The back door of a drone's cargo box needs a skeleton that joins hinge, latch and a light filling board. Datum: the door's middle, x toward the hinge, z outward.
- Door opening with its surround: 276 wide, 296 high. Rivet heads near the surround's corners reach 9.5 in from its edges.
- Upright hinge: pin at x 126.5, its leaf reaching to x 115.5; 2.4 rivets at x 119, y ±42 and ±127.
- A single latch at x −106, y 0, with a 12 mm square spigot and a round body of 26.
- Foam seal on the three free sides, 5 wide, from 12 to 17 in from the surround's edges. It must be squeezed by 1 mm, which takes 12 kPa, and must still seal at the corners.
- The filling board, 3 thick, lies on the outer side; its edges need guarding.
- Bare hands touch it. Weather outside, low mass, 50 a year.

One latch must press the seal at corners 136 mm away, so stiffness along the latch side decides. The seal pushes with 5 × 0.012 = 0.06 N a millimetre.

I laser-cut the frame from 0.8 mm 5052 sheet, which bends well, and turn three flanges outward. With the latch side's flange 14 high, the corner gives by about 0.3 mm of the 1 mm squeeze. At 10 high it would give by about 0.8 and nearly lose the seal. Top and bottom flanges can stay at 10. They guard the board's edges and run on over the hinge's leaf, so the load reaches the hinge.

The middle is cut out, leaving a band 9 wide, and 17.5 along the hinge. A rounded seat reaches in for the latch, with a 12.4 square hole that stops its body turning. The cut edges are brushed, because hands meet them. That doesn't blunt a square corner of 0.8 sheet, though, and the latch side's two stand 4 proud of the flanges beside them. So the flanges' six free corners are rounded to a radius of 3 in the laser-cut blank, and the flat's two corners beside the hinge to 2.

CAD program (CadQuery, mm):

```python
"""Door frame. One piece carries hinge, board and latch; its flanges stiffen it and guard the board's edges."""

import math

import cadquery as cq

RIVET_HOLE = 2.5
LEAD_IN = 0.5
SEAT_PLAY = 0.4  # of the latch's spigot in its square hole
BOX_W = 276
BOX_H = 296
HINGE_X = 126.5
DOOR_RIVET_X = HINGE_X - 7.5
DOOR_RIVET_YS = (-127, -42, 42, 127)
DOOR_INSET, DOOR_T, DOOR_BEND, DOOR_BAND = 10, 0.8, 0.8, 9  # the door's frame, a tray of aluminium sheet
DOOR_FLANGE, DOOR_LATCH_FLANGE = 10, 14  # so deep that one latch squeezes the seal out to the corners
DOOR_LEFT, DOOR_RIGHT, DOOR_HALF = DOOR_INSET + DOOR_BEND + DOOR_T - BOX_W / 2, HINGE_X - 2.5, BOX_H / 2 - DOOR_INSET - DOOR_BEND - DOOR_T  # its flat
DOOR_BOARD_END, DOOR_FLANGE_END = DOOR_RIVET_X - 3.5, DOOR_RIVET_X + 2  # the flanges run on over the hinge's leaf
LATCH_X = -106
LATCH_BODY = 26
LATCH_SPIGOT = 12


def door_frame_flat():
    """The frame between its bends: a band all round, wider along the hinge, with a seat for the latch."""
    left, right = DOOR_LEFT + DOOR_BAND, DOOR_BOARD_END - DOOR_BAND
    seat = cq.Workplane("XY").center(LATCH_X - 15, 0).slot2D(30 + LATCH_BODY + 4, LATCH_BODY + 4).extrude(DOOR_T)
    window = (
        cq.Workplane("XY")
        .center((left + right) / 2, 0)
        .rect(right - left, 2 * (DOOR_HALF - DOOR_BAND))
        .extrude(DOOR_T)
        .edges("|Z")
        .fillet(10)
        .cut(seat)
        .edges("|Z")
        .edges(cq.selectors.BoxSelector((left - 1, -LATCH_BODY, -1), (left + 1, LATCH_BODY, DOOR_T + 1)))
        .fillet(6)
    )
    spigot_hole = (
        cq.Workplane("XY")
        .center(LATCH_X, 0)
        .rect(LATCH_SPIGOT + SEAT_PLAY, LATCH_SPIGOT + SEAT_PLAY)
        .extrude(DOOR_T)
        .edges("|Z")
        .fillet(1)
    )
    rivet_holes = (
        cq.Workplane("XY")
        .pushPoints([(DOOR_RIVET_X, y) for y in DOOR_RIVET_YS])
        .circle(RIVET_HOLE / 2)
        .extrude(DOOR_T)
    )
    return (
        cq.Workplane("XY")
        .polyline([(DOOR_LEFT, LEAD_IN - DOOR_HALF), (DOOR_LEFT + LEAD_IN, -DOOR_HALF), (DOOR_RIGHT, -DOOR_HALF), (DOOR_RIGHT, DOOR_HALF), (DOOR_LEFT + LEAD_IN, DOOR_HALF), (DOOR_LEFT, DOOR_HALF - LEAD_IN)])
        .close()
        .extrude(DOOR_T)
        .faces(">X")
        .edges("|Z")
        .fillet(2)  # bare hands meet the corners beside the hinge
        .cut(window)
        .cut(spigot_hole)
        .cut(rivet_holes)
    )


DOOR_FLANGES = [((DOOR_FLANGE_END, DOOR_HALF), (DOOR_LEFT + LEAD_IN, DOOR_HALF), DOOR_FLANGE), ((DOOR_LEFT + LEAD_IN, -DOOR_HALF), (DOOR_FLANGE_END, -DOOR_HALF), DOOR_FLANGE),
                ((DOOR_LEFT, DOOR_HALF - LEAD_IN), (DOOR_LEFT, LEAD_IN - DOOR_HALF), DOOR_LATCH_FLANGE)]

outer = DOOR_BEND + DOOR_T
s = math.sqrt(0.5)
frame = door_frame_flat()
for start, end, high in DOOR_FLANGES:
    run = cq.Vector(*start, 0) - cq.Vector(*end, 0)
    flange = (
        cq.Workplane(cq.Plane(origin=(*end, 0), xDir=(-run.y, run.x, 0), normal=run.toTuple()))
        .moveTo(0, DOOR_T)
        .lineTo(0, 0)
        .threePointArc((outer * s, outer - outer * s), (outer, outer))
        .lineTo(outer, high)
        .lineTo(DOOR_BEND, high)
        .lineTo(DOOR_BEND, outer)
        .threePointArc((DOOR_BEND * s, outer - DOOR_BEND * s), (0, DOOR_T))
        .close()
        .extrude(run.Length)
    )
    frame = frame.union(flange)
frame = frame.edges().filter(lambda e: e.Length() < 2 * DOOR_T and e.Center().z > DOOR_FLANGE - 0.1).fillet(3)  # and the flanges' six free corners

result = frame
```
